- Takes up the slack of a toothed track belt by pressing up on the inside of its upper run, which slides over it at 0.5 m/s.
- Datum: midway between the pulley axles. x runs along the belt, y across from its middle, z up.
- Belt: T10, 100 mm wide, teeth inward.
- Pulleys: 87 mm across at x = ±149.8, lying at y = -33 to -3 and 19 to 49.
- Two cams lift it, at x = ±36, z = 19.2. Each lobe is 20 mm across, 12 wide, centred on y = 0, and 4.5 off the centre of its 10 mm shaft.
- The tooth tips must ride at z = 42.7 with the cams down and 51.7 with them up.
- Only the cams may locate it.
- Beyond x = -56 a guard fills the loop up to z = 22.5.
- Belt pull reaches 360 N, bent by up to 17° at each end with the cams up.
- Grit gets in. 10 a year.

The belt presses with up to 2 × 360 × sin 17° = 210 N and slides all the time, so I choose acetal, which needs no grease. Ten a year are milled from block.

The face is 256 x 64 mm and 4 thick. Its ends reach over the pulleys, where they just clear the rims with the cams down, and curve away at R30 so that teeth ride on smoothly.

Two cams at ±36 leave long overhangs, so a 23 mm wide spine stiffens the plate. It is 18 deep over the middle 150 mm, which sets the face 18 above the lobes. Further out it is 11 deep, to pass over the pulleys. A 13 mm groove hollows it, except for a solid pad over each cam.

Four pegs at each cam do the locating. They leave 10.8 mm for the shaft and 13 mm for the lobe, and reach 36 below the face, so they still straddle the shaft at full lift.

The part in build123d (millimetres):

```python
"""Belt tensioner, drawn with its face on z = 0; in place the face lies 42.7 (cams down) to 51.7 (cams up) above the pulley axles."""

from build123d import *

GUIDE_L = 232
RAMP_R = 30
TENSIONER_L, TENSIONER_W, TENSIONER_T, TENSIONER_NOSE = 256, 64, 4, 10
SPINE_W, SPINE_H, SPINE_L, SPINE_END_H, SPINE_END_L = 23, 18, 150, 11, 228  # under the tensioner
PEG_L, PEG_H = 6, 36
CAM_X = 36
CAM_D = 20
CAM_W = 12
CAM_SHAFT_D = 10
CUT = Mode.SUBTRACT
CREST_X = TENSIONER_L / 2 - TENSIONER_NOSE


def cut_ramps(start, top):
    """Curves both ends of a guide's top away, so that the belt's teeth ride onto it."""
    with BuildSketch(Plane.XZ) as profile:
        with Locations((0, top - RAMP_R)):
            SlotCenterToCenter(2 * start, 2 * RAMP_R)
    extrude(profile.sketch, amount=GUIDE_L, both=True, mode=Mode.INTERSECT)


groove, fork = CAM_W + 1, CAM_SHAFT_D + 0.8
with BuildPart() as shoe:
    for length, width, height in ((TENSIONER_L, TENSIONER_W, TENSIONER_T), (SPINE_END_L, SPINE_W, SPINE_END_H), (SPINE_L, SPINE_W, SPINE_H)):
        Box(length, width, height, align=(Align.CENTER, Align.CENTER, Align.MAX))
    with BuildSketch(Plane.XY.offset(-TENSIONER_T)):  # hollows the spine, but for a pad over each cam
        SlotOverall(2 * CAM_X - CAM_D, groove)
        with GridLocations(2 * CAM_X + CAM_D + SPINE_L, 0, 2, 1):
            SlotOverall(SPINE_L, groove)
    extrude(amount=-SPINE_H, mode=CUT)
    with BuildSketch(Plane.XY.offset(-SPINE_H)):  # pegs that straddle each cam and its shaft
        with GridLocations(2 * CAM_X, 0, 2, 1):
            with GridLocations(fork + PEG_L, (SPINE_W + groove) / 2, 2, 2):
                Rectangle(PEG_L, (SPINE_W - groove) / 2)
    extrude(amount=SPINE_H - PEG_H)
    cut_ramps(CREST_X, 0)

result = shoe.part
```
